- Joins an anticlockwise drone propeller to its motor shaft.
- Datum: the motor's mounting face, on the shaft's axis.
- Shaft: 4 mm, reaching 14 mm up, with a flat 1.6 mm from the axis between 3.4 and 8.4 mm up.
- A fixed plate covers the face up to 2.66 mm. Two screw heads on it, 5.7 mm across, sit 9.5 mm from the axis and reach 4.3 mm up.
- Propeller: bore 8 mm, hub 20 mm across and 10 mm high. Over it go a washer 2.8 mm high and an M6 nut 6.2 mm high with a right-hand thread.
- Load: 7 N of thrust and 0.125 N m at 6,750 rpm, so it must run true.
- It comes off with a hex key. Four a year.

Running true decides the process: bore, seat, pilot and thread are all round one axis, so the adapter is turned from aluminium 6061-T6 bar. Its lower end sits 3.4 mm above the motor's face, 0.7 mm clear of the plate.

- **Neck:** 11 mm across, it turns between the screw heads with just over 1 mm to spare. An M3 set screw, 2.5 mm up the neck, bears on the shaft's flat.
- **Bore:** 4.02 mm and 12 mm deep, for 10.6 mm of shaft. It ends below the M6 thread, so the stud is solid.
- **Seat:** an 18 mm flange, well above the screw heads, carries the propeller.
- **Pilot:** 7.95 mm centres the 8 mm bore. It is 7 mm high including its taper, shorter than the hub, so the nut clamps the propeller and not the pilot.
- **Stud:** it ends 0.2 mm above the nut.

The model, in FreeCAD:

```python
"""Propeller adapter. Its lower end is z = 0, 3.4 mm above the motor's mounting face."""

import FreeCAD as App
import Part
from FreeCAD import Vector

LEAD_IN = 0.3
SHAFT_D = 4
NECK_D, NECK_H, FLANGE_D, FLANGE_Z, SEAT_Z = 11, 4.8, 18, 5.4, 7
PILOT_D, PILOT_Z, STUD_D, ADAPTER_L = 7.95, 14, 6, 26.2
ADAPTER_BORE, ADAPTER_BORE_L, GRUB_Z = 4.02, 12, 2.5
STUD_CHAMFER = 0.7


def turned(profile):
    """A solid of revolution about z from its (radius, z) corners."""
    points = [Vector(r, 0, z) for r, z in profile]
    face = Part.Face(Part.makePolygon(points + points[:1]))
    return face.revolve(Vector(0, 0, 0), Vector(0, 0, 1), 360)


adapter = turned([(0, 0), (NECK_D / 2 - LEAD_IN, 0), (NECK_D / 2, LEAD_IN), (NECK_D / 2, NECK_H), (FLANGE_D / 2, FLANGE_Z), (FLANGE_D / 2, SEAT_Z),
                  (PILOT_D / 2, SEAT_Z), (PILOT_D / 2, PILOT_Z - 1), (STUD_D / 2, PILOT_Z), (STUD_D / 2, ADAPTER_L - STUD_CHAMFER),
                  (STUD_D / 2 - STUD_CHAMFER, ADAPTER_L), (0, ADAPTER_L)])
adapter = adapter.cut(turned([(0, 0), (SHAFT_D / 2 + LEAD_IN, 0), (ADAPTER_BORE / 2, LEAD_IN), (ADAPTER_BORE / 2, ADAPTER_BORE_L), (0, ADAPTER_BORE_L + 1.2)]))
adapter = adapter.cut(Part.makeCylinder(3 / 2, NECK_D, Vector(0, 0, GRUB_Z), Vector(1, 0, 0)))  # M3 set screw

result = adapter
Part.show(result)
```
